Front end of a servo motor that bolts to a reducer.

- Datum: front face, depths to the rear.
- Reducer housing, 42 mm square: four M3 screws arrive at (±18, ±18). A ring gear of 35.97 mm reaches 2 mm into the flange, as do two 2 mm pins at (±18.4, 0). Planet pins sweep a 25 mm circle to depth 2.4.
- Motor case: 420 stainless, 40 mm square, front at depth 5, bore 34.97 mm. M2.5 threads at (16.6, 13), (-13, 16.6), (-16.6, -13), (13, -16.6).
- Stator stack, 35 mm diameter: must stop at depth 13.5. Its windings, 31 mm across, stand 4 mm in front of it.
- Rotor bearing 8 × 16 × 5, from depth 3.5 to 8.5.
- Load: the motor's torque of 0.16 N m, and the 0.7 kg motor's weight.
- -60 to +200 °C; fits must not change. 200 a year.

The flange centres rotor, stator case and ring gear, and those fits have to hold over 260 K. It is therefore made of the case's own steel, 420 stainless, milled from quenched and tempered bar. Case spigot and bearing seat are cut in one set-up, so they share an axis.

The plate is 42 mm square and 5 mm thick. M3 threads run right through it and take the reducer's screws without nuts. The four M2.5 heads sink 2.7 mm, below the joint face.

At the rear a thin collar reaches 8.5 mm into the case and is the stop for the stator. Its 32.5 mm bore clears the windings by 0.75 mm all round. A 20 mm hub in the middle gives the bearing its full 5 mm seat.

In front, a recess of 36 × 2 mm takes the ring gear. A 27 mm room, 2.7 mm deep, leaves 0.3 mm behind the planet pins. A 0.8 mm lip remains in front of the bearing.

The model, in FreeCAD:

```python
"""Motor flange.

The front face lies on z = 0, and depths run to -z.
Stations (.._AT) are measured from the face of the gripper's head, 52 mm ahead of that; only their differences count here.
"""

import FreeCAD as App
import Part
from FreeCAD import Vector

FIT = 0.03  # play of a pilot; it comes off the spigot
LEAD = 0.3  # lead-in of bores, spigots and shaft ends
EDGE = 0.5  # chamfer on the edges that a hand meets
CLEAR = {2: 2.4, 2.5: 2.9, 3: 3.4}
SINK = {2.5: 5, 3: 6}  # counterbores for ISO 4762 heads
B688 = (8, 16, 5)
PLATE_T = 6
HEAD_L = 31
GEAR_L = 15
FLANGE_T = 5
NECK = 42
FLANGE_R = 3
HEAD_AT = -PLATE_T
GEAR_AT = HEAD_AT - HEAD_L
FLANGE_AT = GEAR_AT - GEAR_L
CASE_AT = FLANGE_AT - FLANGE_T
TIE = 18
TIES = [(TIE, TIE), (-TIE, TIE), (-TIE, -TIE), (TIE, -TIE)]
RING_AT, RING_D, RING_T = -49.5, 36, 4.5
RING_PINS = [(18.4, 0), (-18.4, 0)]
RING_PIN_D = 2
RING_NOTCH = RING_PIN_D + 0.1
STATOR_D = 35
STACK_AT = -65.5
CASE_BORE = STATOR_D - 0.03  # a shrink fit of steel on steel, which stays tight hot and cold
FLANGE_COLLAR_L, FLANGE_COLLAR_BORE = CASE_AT - STACK_AT, 32.5  # the stack stops on this collar
FLANGE_RECESS = FLANGE_AT - (RING_AT - RING_T)
PIN_ROOM_D, PIN_ROOM_DEEP, FLANGE_PIN_DEEP = 27, FLANGE_RECESS + 0.7, FLANGE_RECESS + 0.5  # for the heads of the planet pins, and for the ring pins
FLANGE_HUB_D, FLANGE_HUB_L, FLANGE_LIP, FLANGE_SINK = 20, 3.5, 13, 2.7
FLANGE_SCREWS = [(16.6, 13), (-13, 16.6), (-16.6, -13), (13, -16.6)]
UP, DOWN = Vector(0, 0, 1), Vector(0, 0, -1)


def bore(d, depth, lead=0.0, at=Vector(0, 0, 0), way=DOWN):
    """The body to cut away, from its mouth at a point inwards."""
    hole = Part.makeCylinder(d / 2, depth - lead, at + way * lead, way)
    if lead:
        hole = hole.fuse(Part.makeCone(d / 2 + lead, d / 2, lead, at, way))
    return hole


def spigot(d, length, at, way):
    """Stands up from a point, with a lead-in."""
    body = Part.makeCylinder(d / 2, length - LEAD, at, way)
    tip = Part.makeCone(d / 2, d / 2 - LEAD, LEAD, at + way * (length - LEAD), way)
    return body.fuse(tip)


flange = Part.makeBox(NECK, NECK, FLANGE_T, Vector(-NECK / 2, -NECK / 2, -FLANGE_T))
flange = flange.makeFillet(FLANGE_R, [e for e in flange.Edges if e.BoundBox.ZLength > 1])
flange = flange.makeChamfer(EDGE, [e for e in flange.Edges if e.BoundBox.ZLength < 1])

back = Vector(0, 0, -FLANGE_T)
collar = spigot(CASE_BORE - FIT, FLANGE_COLLAR_L, back, DOWN)
collar = collar.cut(bore(FLANGE_COLLAR_BORE, FLANGE_COLLAR_L, LEAD, back + DOWN * FLANGE_COLLAR_L, UP))
hub = Part.makeCylinder(FLANGE_HUB_D / 2, FLANGE_HUB_L, back, DOWN)
flange = flange.fuse(collar).fuse(hub).removeSplitter()

holes = [
    bore(RING_D, FLANGE_RECESS, LEAD),
    bore(PIN_ROOM_D, PIN_ROOM_DEEP),
    bore(FLANGE_LIP, FLANGE_T),
    bore(B688[1], B688[2], LEAD, back + DOWN * FLANGE_HUB_L, UP),
]
for x, y in RING_PINS:
    holes.append(bore(RING_NOTCH, FLANGE_PIN_DEEP, at=Vector(x, y, 0)))
for x, y in FLANGE_SCREWS:
    holes.append(bore(SINK[2.5], FLANGE_SINK, at=Vector(x, y, 0)))
    holes.append(bore(CLEAR[2.5], FLANGE_T, at=Vector(x, y, 0)))
for x, y in TIES:
    holes.append(bore(3, FLANGE_T, at=Vector(x, y, 0)))  # M3
for hole in holes:
    flange = flange.cut(hole)

result = flange.removeSplitter()
Part.show(result)
```
